This is the lower rear deck of a 3.7 kg quadcopter. It clamps four arm roots from below and carries the video transmitter. Positions are in mm from the rotor centre, x to the nose.

- Arms lie on the four diagonals; M4 bolts at 45 and 61 from the centre.
- Board stack: M3 screws on a 30.5 square at the centre, heads flush underneath.
- Battery posts at (±64, ±25): M3 from below, heads flush, because a flat rubber foot 12 across is stuck over each.
- Transmitter: M3 on a 30.5 square at x = -93, needing air underneath.
- Tail posts at (-158, ±21), M3.
- At full thrust each arm loads the plate with 620 N along its diagonal. A hard landing puts 480 N on each foot, with peaks of double.
- As light as possible; 2,000 a year.

The loads follow the four diagonals and the feet, so metal stays there and goes elsewhere. The plate is 4 mm 7075-T6, routed and pocketed from below to a 1.2 mm skin. That leaves a full-thickness rib 12.7 mm wide along each arm. At a bolt hole the rib alone would see 620/(8.5 × 4) = 18 MPa, far below yield.

The front end is a fork that reaches x = 71, just far enough to carry the front pair of feet. The seats of all posts stay at full thickness. A foot's 960 N peak over its 113 mm² is 8.5 MPa.

The stack and battery-post holes are countersunk at 90° for flush heads. A 28 mm hole opens the transmitter's underside to the air. A 32 × 38 mm window behind it saves 14 g, and a 23 × 3 mm strap slot lies on each side. Pocket corners have a 3.2 mm radius, so a 6 mm cutter runs round them without stopping.

CAD program (build123d, mm):

```python
"""Tail plate. Underside up."""

import math
from build123d import *

ARMS = {"front right": -45, "rear right": -135, "rear left": 135, "front left": 45}
PLATE_T = 4
M3_HOLE, M4_HOLE, M3_SINK = 3.2, 4.2, 6.8
CORNER_R, SLOT_W = 1.2, 3
MID_POST = (64, 25)
TAIL_POST = (-158, 21)
STACK = 30.5  # standard M3 square of flight stacks and video transmitters
ARM_BOLTS = (45, 61)  # along an arm
LOBES = [(-59, 37, 4), (-37, 59, 4), (-10, 32, 8), (10, 32, 8), (37, 59, 4), (59, 37, 4)]  # under the arm roots
TAIL_EDGE = [(-165, 27, 5), (-100, 35, 40), (-64, 35, 6), *LOBES[1:], (71, 30, 4), (71, 19, 4), (32, 0, 8)]  # its fork reaches under the front battery posts
PLATE_SKIN, POCKET_R = 1.2, 3.2
END_BAY = [(9, 0), (49, 40), (54, 35)]  # between the ribs along two arms
SIDE_BAY, FORK_BAY = [*END_BAY, (29, 10)], [*END_BAY, (55, 15.5), (32, 0)]
TAIL_BAYS = [[(-73, 16), (-56, 16)], [(-162, 15), (-150, 15)]], [[(-112, 20), (-73, 20), (-73, 32), (-100, 32, 30), (-112, 30.5)]]
STRAP_L = 23
TAIL_STRAP = (-126, 25)
TAIL_WINDOW_AT, TAIL_WINDOW = -131, (32, 38)
CENTRE_HOLE, VTX_VENT = 14, 28
VTX_AT = -93


def polar(radius, angle):
    return radius * math.cos(math.radians(angle)), radius * math.sin(math.radians(angle))


def pair(x, y):
    return [(x, y), (x, -y)]


def square(side, x=0):
    return [(x + a * side / 2, b * side / 2) for a in (1, -1) for b in (1, -1)]


def rounded(corners, radius=CORNER_R):
    """A polygon with round corners; a third number gives a corner its own radius."""
    points, arcs = [Vector(c[:2]) for c in corners], []
    for k, corner in enumerate(points):
        r = corners[k][2] if len(corners[k]) > 2 else radius
        back, on = ((points[(k + step) % len(points)] - corner).normalized() for step in (-1, 1))
        half = math.radians(back.get_angle(on)) / 2
        arcs.append((corner + back * r / math.tan(half), corner + (back + on).normalized() * (r / math.sin(half) - r), corner + on * r / math.tan(half)))
    face = Face(Wire([edge for last, arc in zip(arcs[-1:] + arcs, arcs) for edge in (Edge.make_line(last[2], arc[0]), Edge.make_three_point_arc(*arc))]))
    return face if face.normal_at().Z > 0 else -face


def both_sides(half, radius=CORNER_R):
    return rounded(half + [(x, -y, *r) for x, y, *r in reversed(half) if y], radius)


MID_POSTS = pair(*MID_POST) + pair(-MID_POST[0], MID_POST[1])
BOLTS = [polar(s, a) for a in ARMS.values() for s in ARM_BOLTS]


def bays(middle, sides, round_the_centre=()):
    """A plate's pockets at the height of their floor. Those round the centre go by quarter turns from the nose."""
    faces = [Rot(0, 0, 90 * k) * both_sides(half, POCKET_R) for k, half in enumerate(round_the_centre)] + [both_sides(half, POCKET_R) for half in middle]
    faces += [rounded([(x, side * y, *r) for x, y, *r in corners], POCKET_R) for corners in sides for side in (1, -1)]
    return Pos(0, 0, PLATE_SKIN) * Sketch(faces)


with BuildPart() as plate:
    extrude(both_sides(TAIL_EDGE), PLATE_T)
    extrude(bays(*TAIL_BAYS, (FORK_BAY, SIDE_BAY, END_BAY, SIDE_BAY)), PLATE_T, mode=Mode.SUBTRACT)
    with BuildSketch():
        with Locations((TAIL_WINDOW_AT, 0)):
            RectangleRounded(*TAIL_WINDOW, 3)
        with Locations(pair(*TAIL_STRAP)):
            SlotOverall(STRAP_L, SLOT_W)
        Circle(CENTRE_HOLE / 2)
        with Locations((VTX_AT, 0)):
            Circle(VTX_VENT / 2)
    extrude(amount=PLATE_T, mode=Mode.SUBTRACT)
    with Locations([(*p, PLATE_T) for p in square(STACK) + MID_POSTS]):
        CounterSinkHole(M3_HOLE / 2, M3_SINK / 2, counter_sink_angle=90)
    with Locations(square(STACK, VTX_AT) + pair(*TAIL_POST)):
        Hole(M3_HOLE / 2)
    with Locations(BOLTS):
        Hole(M4_HOLE / 2)

result = plate.part
```
